We hang a 4 kg wire feeder behind a welding robot's elbow, and it needs something to stand on.

Coordinates: x rearward from the elbow axis, y to the robot's left, heights from the casting's pad. The pad covers x 4 to 66, y −76 to −28, and has M8 threads at x 18 and 52, y −64 and −40. The feeder's foot covers x 80 to 200, y −42 to 38, with M6 threads at x 95 and 185, y −30 and 22. Its wire line is 100 above the foot and has to meet the arm's cable bore, 105 above the pad.

Mind the elbow motor: it fills x −55 to 55 to the left of the casting, and its top is 40 below the pad. The arm swings at 169°/s and stops hard. Spatter and dust all round. 1,500 brackets a year.

The two wire lines differ by 5 mm, so the foot must stand 5 above the pad, and a flat 5 mm plate does exactly that. I cut it by laser from S355 and bend it once, which needs no tooling of its own.

The feeder's weight acts about 88 behind the rear M8 screws: 39 N × 0.088 m = 3.4 N m, or some 27 MPa across the screw holes, where only the 48 of plate that lies on the pad is held, less two holes of 9. Hard stops multiply that, and S355 yields at 355 MPa, 13 times as much. The left edge is bent down with an inside radius of 6 as a cheek, which stiffens the plate behind the pad but takes no load off the screw holes.

Beside the motor the cheek is only 32 deep from the plate's top, which leaves 13 above the motor. From x = 72 to 118 it is 92 deep, 17 clear of the motor's back. The plate runs on to x = 280. Holes are 9 for the M8 and 6.6 for the M6 screws. It is tumbled and powder coated.

CAD program (CadQuery, mm):

```python
"""Feeder bracket."""

import cadquery as cq

CLEAR = {3: 3.4, 4: 4.5, 5: 5.5, 6: 6.6, 8: 9, 10: 11, 12: 13.5, 16: 18}  # ISO 273 medium, but for M16, which has 17.5 there
SHELF_T = 5
SHELF_SCREWS = [(x, y) for x in (-52, -18) for y in (-64, -40)]
FEEDER_SCREWS = [(x, y) for x in (-185, -95) for y in (-30, 22)]
FOLD_START, FOLD_RADIUS = 42, 6  # a right-angle bend upward that begins at y = FOLD_START


def plate(workplane, points):
    """A plate through corners (u, v) or (u, v, radius)."""
    body = workplane.polyline([p[:2] for p in points]).close().extrude(SHELF_T)
    for u, v, *radius in points:
        if radius:
            middle = workplane.plane.toWorldCoords((u, v, SHELF_T / 2)).toTuple()
            body = body.edges(cq.selectors.NearestToPointSelector(middle)).fillet(radius[0])
    return body


def feeder_bracket():
    """A shelf with a deep cheek on the left; x runs to the rear and y to the left. Drawn upside down: z = 0 is the plate's top, 5 above the casting's pad, and z runs down."""
    outside = FOLD_RADIUS + SHELF_T

    web = plate(
        cq.Workplane("XY"),
        [(8, -76, 6), (75, -76, 20), (120, -48, 20), (280, -48, 10), (280, FOLD_START), (34, FOLD_START), (34, -28, 6), (8, -28, 6)],
    )
    for d, screws in ((CLEAR[8], SHELF_SCREWS), (CLEAR[6], FEEDER_SCREWS)):
        web = web.cut(cq.Workplane("XY").pushPoints([(-x, y) for x, y in screws]).circle(d / 2).extrude(SHELF_T))

    bend = (
        cq.Workplane("XZ", origin=(0, FOLD_START, 0))
        .moveTo((34 + 280) / 2, SHELF_T / 2)
        .rect(280 - 34, SHELF_T)
        .revolve(90, (0, outside, 0), (1, outside, 0))
    )

    flange = plate(
        cq.Workplane("XZ", origin=(0, FOLD_START + outside, 0)),
        [(34, outside), (280, outside), (280, 26, 4), (180, 28, 70), (118, 92, 12), (72, 92, 6), (72, 32, 8), (34, 32, 6)],
    )
    return web.union(bend).union(flange)


result = feeder_bracket()
```
